A hand-carried reel for drain camera rod stands on two frames, and this is the upright rear one, 200 a year. Measured from the floor and the frame's middle, a flat crossbar 480 mm long and 25 mm high lies across it, centred 375 mm up, and holds one end of the reel's axle. A 19 mm handle tube comes down at 45° on its top, where the frame's centre line is 617 mm up. An 80 x 40 mm plate for the rod's guide lies on one slope, which falls at 42°, at a point 102 mm out and 546 mm up. Two 6 mm ties from the front frame meet its foot 204 mm either side of the middle. Snatching up the full reel puts up to 250 N on the top; the frame works outdoors in the wet and may be 750 mm wide.

The frame has to join a bar, a tube, a plate and two ties, so it is weldable S235 tube, 19 x 1.5 mm, bent in one length. All five bends have a 60 mm radius, so one bending tool makes them. The ends meet in the middle of the foot, with 0.4 mm left for the butt weld.

The foot is straight for 208 mm each way, so both ties land on straight tube. The legs lean in at 83° and stand 231 mm from the middle at axle height, where the 480 mm crossbar ends about level with their outsides. Above, the 42° slopes form a gable.

Even if the gable carried 250 N as a plain beam over 462 mm, the moment would be 29 N m. Over a section modulus of 335 mm³ that is 86 MPa, against a yield of 235.

Welding closes the tube, so a 3 mm hole on the foot's underside vents it in the coating oven and drains it later.

The model, in CadQuery:

```python
"""Far loop, the rear frame. Y is up; the origin is on the foot's centre line at one end of the tube, 9.5 mm above the floor and 0.2 mm from the frame's middle."""

import math
import cadquery as cq


def cos(degrees):
    return math.cos(math.radians(degrees))


TUBE_D, TUBE_WALL, TUBE_BEND, SEAM = 19, 1.5, 60, 0.4
VENT_D, VENT_AT = 3, 25  # each tube is welded shut, and vents and drains here
FAR_FOOT, FAR_LEG, FAR_SLOPE, GABLE_SLOPE = 208, 340, 83, 42
GABLE = (FAR_FOOT - FAR_LEG * cos(FAR_SLOPE)) / cos(GABLE_SLOPE)
FAR_SIDE = [FAR_FOOT - SEAM / 2, (180 - FAR_SLOPE, TUBE_BEND), FAR_LEG, (FAR_SLOPE - GABLE_SLOPE, TUBE_BEND), GABLE]
FAR_PATH = [*FAR_SIDE, (2 * GABLE_SLOPE, TUBE_BEND), *FAR_SIDE[::-1]]


def centre_line(path):
    """The line of a bent bar: from the origin along +X, bending in the XY plane."""
    line, heading = cq.Workplane("XY"), 0
    for step in path:
        if isinstance(step, tuple):
            angle, radius = step
            chord = 2 * radius * math.sin(math.radians(angle / 2))
            along = math.radians(heading + angle / 2)
            line = line.tangentArcPoint((chord * math.cos(along), chord * math.sin(along)))
            heading += angle
        else:
            line = line.polarLine(step, heading)
    return line.wire()


tube = (
    cq.Workplane("YZ")
    .circle(TUBE_D / 2)
    .circle(TUBE_D / 2 - TUBE_WALL)
    .sweep(centre_line(FAR_PATH))
)
vent = cq.Workplane("XZ", origin=(VENT_AT, 0, 0)).circle(VENT_D / 2).extrude(TUBE_D)

result = tube.cut(vent)
```
